The nozzle is the long nose of a fibre-cleaning pen; a turning shaft runs inside it. Datum: its rear end, in mm; total length 97.3.
- Carriage: seats 7.2 across at x 0 to 1 and 4.8 to 5.8, open upward; between them walls 10.1 apart and a floor 5.15 below the axis. Hold it endwise and against turning.
- Frame: its plate roofs the carriage 5.05 above the axis, and slides 8 along it.
- Housing: bore 7.2, 10 long, bearing anywhere from x 7.8 to 60.8.
- Shaft: 5 across to x 3.8, then 2.8 to x 72.5.
- Head: 1.2 stem; its 1.9 land must stop at x 82. Behind the land are a 2.7 collar and a spring 2.6 outside, which reaches back to the shaft.
- Guide tip: shank 2.8, 10.5 long, barb 0.35 high and 1 wide, sliding out 5.5; its spring, 2.5 outside, is 4 long behind it.
- Port: 4.69 square, reaching back to x 88.6.
- Cap: bore 4.5, a sprung hook 2.25 from the axis at x 87 to hold it.
- 50 N endwise, up to 80 free, front end held by the port. 200,000 a year.

Each neighbour sets one step of the outside. The root is 7 mm for the housing's bore, and 53.8 mm long so that it still bears at the end of every stroke. Then come 5.3 and 5 mm, and 4.4 mm for the port. A 4.85 mm bead gives the cap's hook an edge and ends at x 87.6, 1 mm outside the deepest port.

Taken as a 5 mm tube with a 3.5 mm bore, pinned at both ends over 80 mm, acetal buckles near 100 N, against 50 N.

Inside, the bore narrows forward to a 1.5 mm throat whose funnel stops the head. A 2.95 mm socket from the front takes spring and guide tip. So two core pins, one from each end, meet at the throat and steady each other. A slot 1.2 mm wide lets the barb run its 5.5 mm.

Two flanges, 8.8 mm wide and 9.9 mm high, stand between the carriage's seats. Across corners they are too big to turn between walls 10.1 mm apart.

CAD program (FreeCAD, mm):

```python
"""Nozzle."""

import math

import FreeCAD as App
import Part
from FreeCAD import Vector

DRAFT = 0.5
PLAY = 0.1  # a side, on what slides or turns
RAIL = 6.3
PLATE = 1.1
UNIT = RAIL - 0.15  # half the width of frame and carriage, whose tolerances stack between the rails
CEILING = UNIT - PLATE
CARRIAGE_X = 26
CARRIAGE_L = 55
SIDE = 1
CROSS_WALL_X = 49.2
JOURNAL_D = 5
HEAD_OUT = 5.5
GUIDE_SPRING = dict(wire=0.2, outer=2.5, active_coils=13, free_length=13, fitted_length=4)  # 0.3 to 0.8 N
ROOT_D, ROOT_END, CONE_D, CONE_L = 7, 129, 5.7, 1.7
STEP_D, STEP_END, TUBE_D, TUBE_END = 5.3, 140, 5, 161
END_D, NOZZLE_END = 4.4, 172.5  # enters the 4.69 port of an LC adapter, IEC 61754-20
BEAD_X, BEAD_D = 162.4, 4.85  # holds the cap, and stays outside the deepest port
BEAD = [(BEAD_X - 0.2, END_D), (BEAD_X, BEAD_D), (BEAD_X + 0.1, BEAD_D), (BEAD_X + 0.4, END_D)]
GUIDE_D = 4.3
FLANGE_T = 1.3
FLANGE_W = 8.8
SHANK_D = 2.8
SHANK_L = 10.5
BARB_L = 1
SOCKET_D, THROAT_D, THROAT_L = SHANK_D + 0.15, 1.5, 0.7
NOZZLE_X, SOCKET_X = CARRIAGE_X + CROSS_WALL_X, NOZZLE_END - SHANK_L - GUIDE_SPRING["fitted_length"]
THROAT_X = SOCKET_X - THROAT_L
NOZZLE_BORE = [(NOZZLE_END, 0), (NOZZLE_END, SOCKET_D), (SOCKET_X, SOCKET_D), (SOCKET_X, THROAT_D), (THROAT_X, THROAT_D), (THROAT_X - 0.4, 3.1),
               (ROOT_END, 3.6), (ROOT_END - 2, 4.3), (NOZZLE_X, JOURNAL_D + 2 * PLAY), (NOZZLE_X, 0)]


def profile(points, origin=0):
    """Half section about X through (x, diameter) points."""
    corners = [Vector(x - origin, d / 2, 0) for x, d in points]
    return Part.Face(Part.makePolygon(corners + corners[:1]))


window = NOZZLE_END - SHANK_L - NOZZLE_X
part = profile([(NOZZLE_X, 0), (NOZZLE_X, ROOT_D), (ROOT_END, ROOT_D), (ROOT_END + CONE_L, CONE_D), (ROOT_END + CONE_L, STEP_D),
                (STEP_END, STEP_D), (STEP_END + 0.2, TUBE_D), (TUBE_END, TUBE_D), (TUBE_END + 0.3, END_D), *BEAD,
                (NOZZLE_END - 0.3, END_D), (NOZZLE_END, GUIDE_D - PLAY), (NOZZLE_END, 0)], NOZZLE_X).revolve(Vector(0, 0, 0), Vector(1, 0, 0), 360)

# Two flanges key it between the carriage's walls
height = CEILING - PLAY
inset = height * math.tan(math.radians(DRAFT))
for x in (SIDE + 2 * PLAY, CARRIAGE_L - CROSS_WALL_X - SIDE - FLANGE_T):
    # A wedge narrows along Y, so one half is turned up and the other down
    half = Part.makeWedge(
        x, 0, -FLANGE_W / 2, -FLANGE_W / 2 + inset, x + inset,
        x + FLANGE_T, height, FLANGE_W / 2, FLANGE_W / 2 - inset, x + FLANGE_T - inset,
    )
    upper = half.rotated(Vector(0, 0, 0), Vector(1, 0, 0), 90)
    lower = half.rotated(Vector(0, 0, 0), Vector(1, 0, 0), -90)
    part = part.fuse(upper.fuse(lower))

# Bore, and a slot in which the guide tip's barb runs
bore = profile(NOZZLE_BORE, NOZZLE_X).revolve(Vector(0, 0, 0), Vector(1, 0, 0), 360)
slot = Part.makeBox(BARB_L + HEAD_OUT + 2 * PLAY, 1.2, END_D, Vector(window - 2 * PLAY, -1.2 / 2, -END_D))
result = part.cut(bore).cut(slot).removeSplitter()
Part.show(result)
```
